On top of a reciprocating slider sits the seat for a 118 × 106 mm block of sample tubes. The slider's 16 mm end has flats 12.9 mm apart and an M8 thread. A threaded post with a 16 mm collar, 2.8 mm thick, screws through the seat into it. The block has a flat underside and a 6.2 mm hole at (8.5, 22.5) mm from the centre, along and across the flats, so that it can go on one way only. A silicone bellows with a 60 mm cuff and a 5 mm wide clamp band closes on the seat's edge, and a tray with a 74 mm hole must lift off over it. The load reverses up to 2,100 times a minute, with peaks of 1,400 N, and every 100 g adds 90 N. Ethanol gets on it. Quantity: 300 a year.

Low mass decides the material: 6061 aluminium, turned, with the socket milled and the holes drilled. It stays bare, as ethanol doesn't harm it. At 13 mm thick and 63 mm across it weighs about 70 g and passes the tray's hole.

Underneath, a 24 mm boss holds a socket of 17 × 13 mm, 3 mm deep, that fits the slider's flats, so the block can't twist. On top a recess of 16.5 mm, 3 mm deep, sinks the post's collar 0.2 mm below the face. Between them 7 mm of metal is clamped.

Outside the boss the plate is 9 mm thick. With half the load, 700 N, acting about 10 mm out, that part alone sees under 20 MPa.

The cuff sits on a 60 mm neck, 5.5 mm high for the 5 mm band, between the upper rim and a 0.4 mm bead that keeps it from slipping off. A reamed 5.98 mm hole takes a 6 mm dowel for the block.

CAD program (build123d, mm):

```python
"""Platform."""

from build123d import *

PLATFORM_D, PLATFORM_T, PLATFORM_BOSS, NECK_D, NECK, BEAD = 63, 13, (24, 4), 60, (5.5, 11), 0.4
SOCKET, SOCKET_DEPTH = (17, 13, 3), 3  # keys the platform to the slider's flats
POST_CLEAR = 8.2
POST_BORE = 16.5
POST_SEAT = 3
DOWEL_HOLE = 5.98
PITCH = (17, 15)
DOWEL_AT = (0.5 * PITCH[0], 1.5 * PITCH[1])
SUB = Mode.SUBTRACT


def rounded(*corners):
    """A polygon from corners (x, y) or (x, y, radius)."""
    with BuildSketch() as s:
        Polygon(*[c[:2] for c in corners], align=None)
        for x, y, r in sorted((c for c in corners if c[2:]), key=lambda c: c[2]):
            fillet(s.vertices().sort_by_distance((x, y))[0], r)
    return s.sketch


def holes(places, d, plane=Plane.XY, depth=400):
    """Cuts holes into the current part, to both sides of the plane."""
    with Locations(*[plane.location * Pos(p) for p in places]):
        Cylinder(d / 2, 2 * depth, mode=SUB)


def window(at, width, height, radius, plane=Plane.XY, depth=400):
    """Cuts an opening with round corners into the current part."""
    with BuildSketch(plane) as s, Locations(at):
        RectangleRounded(width, height, radius)
    extrude(s.sketch, amount=depth, both=True, mode=SUB)


def turned(*corners):
    """A round piece about z, from the corners (radius, z) of its half section."""
    with BuildPart() as p:
        with BuildSketch(Plane.XZ):
            add(rounded(*corners))
        revolve(axis=Axis.Z)
    return p.part


(boss, under), r, neck, (low, high) = PLATFORM_BOSS, PLATFORM_D / 2, NECK_D / 2, NECK
with BuildPart() as p:
    add(turned((0, 0), (boss / 2, 0), (boss / 2, under), (neck + BEAD - 1, under), (neck + BEAD, under + 1), (neck + BEAD, low), (neck, low), (neck, high),
               (r, high), (r, PLATFORM_T - 0.5), (r - 0.5, PLATFORM_T), (0, PLATFORM_T)))
    with Locations((0, 0, PLATFORM_T)):
        CounterBoreHole(POST_CLEAR / 2, POST_BORE / 2, POST_SEAT)
    window((0, 0), *SOCKET, depth=SOCKET_DEPTH)
    holes([DOWEL_AT], DOWEL_HOLE)

result = p.part
```
